Each knee of a leg brace has a hinge on either side of the leg, locked by a stainless pawl. This part joins the two pawls behind the knee, so that one hand or the edge of a chair lifts both through 17 degrees. Measured from the line of the pawls' pivots, each pawl has a slot 6.45 mm high, open to the rear, from 21 to 38 mm back; it lies 4.5 mm below a plane that rises 22 degrees rearward. The pawls are 4.35 mm thick, with their middles 165 mm apart. The leg reaches 78 mm behind the pivots, and a thigh pad begins 73 mm above them, on a band whose back is 86 mm behind them. Springs hold the part down with 6 N at its rear, so it must be too light to bounce the pawls open. The need is 40 a year, and it gets sweaty.

A hoop of tube is light, smooth to the hand, and fits the slots directly. I bend it from 6.35 × 1.2 mm tube of 304, which welds to the stainless pawls and doesn't rust.

Its legs are 165 mm apart and start 24 mm behind the pivots, so each lies in its slot for 14 mm, enough for a weld on both sides. The back runs 112 mm behind the pivots. With the pawls lifted, the hoop's inner side is then still 87 mm back, clear of the leg, and its top 70 mm up, 3 mm under the thigh pad. A deeper hoop would pass behind the pad's band, but it would stand out further and catch more on seats and clothing, so I go no deeper. In the lift, the gap between hoop and pad shrinks from 38 to about 5 mm, which can nip a finger: the wearer must be shown to lift the hoop from below, and to keep hands off it when a chair lifts it.

Both corners have a 60 mm radius, which follows the leg. The tube is 290 mm long and weighs 44 g, or 0.43 N, less than a tenth of the springs' hold.

CAD program (CadQuery, mm):

```python
"""B bail.

It is drawn flat: x = 0 is midway between the pawls, y counts rearward from their pivots along the slots, and z = 0 is the tube's middle.
On the leg it is tilted up 22 degrees about the pivots, and lies 4.5 mm below the sloping plane through them.
"""

import cadquery as cq

SHEET_30 = 3.04
PLATE_48 = 4.76
PLATE_95 = 9.53
PIVOT_SHORT = 6.5
FOOT_X = 125
BAR_T = PLATE_48
FOOT_HALF = 61
STIRRUP_X = FOOT_HALF + SHEET_30  # from the foot's middle
TONGUE_T = 4.6
SHANK_OUT = FOOT_X + STIRRUP_X + 1.5 * BAR_T  # middle of the bar outside the lower leg, from the wearer's middle
THIGH_OUT = SHANK_OUT - (BAR_T + TONGUE_T) / 2  # middle of the outer pawl
MEDIAL_T = 16
MEDIAL_X = MEDIAL_T / 2 + PIVOT_SHORT + 0.1  # where the brace's parts between the legs end, from the wearer's middle
THIGH_IN = MEDIAL_X + PLATE_95 + BAR_T / 2  # middle of the inner pawl
BAIL_D = 6.35
BAIL_WALL = 1.2
BAIL_START = 24
BAIL_DEEP = 112
BAIL_BEND = 60

half = (THIGH_OUT - THIGH_IN) / 2

BAIL = (
    cq.Workplane("XY")
    .moveTo(-half, BAIL_START)
    .lineTo(-half, BAIL_DEEP - BAIL_BEND)
    .tangentArcPoint((-half + BAIL_BEND, BAIL_DEEP), relative=False)
    .lineTo(half - BAIL_BEND, BAIL_DEEP)
    .tangentArcPoint((half, BAIL_DEEP - BAIL_BEND), relative=False)
    .lineTo(half, BAIL_START)
)

bail = (
    cq.Workplane("XZ", origin=(-half, BAIL_START, 0))
    .circle(BAIL_D / 2)
    .circle(BAIL_D / 2 - BAIL_WALL)
    .sweep(BAIL)
)

result = bail
```
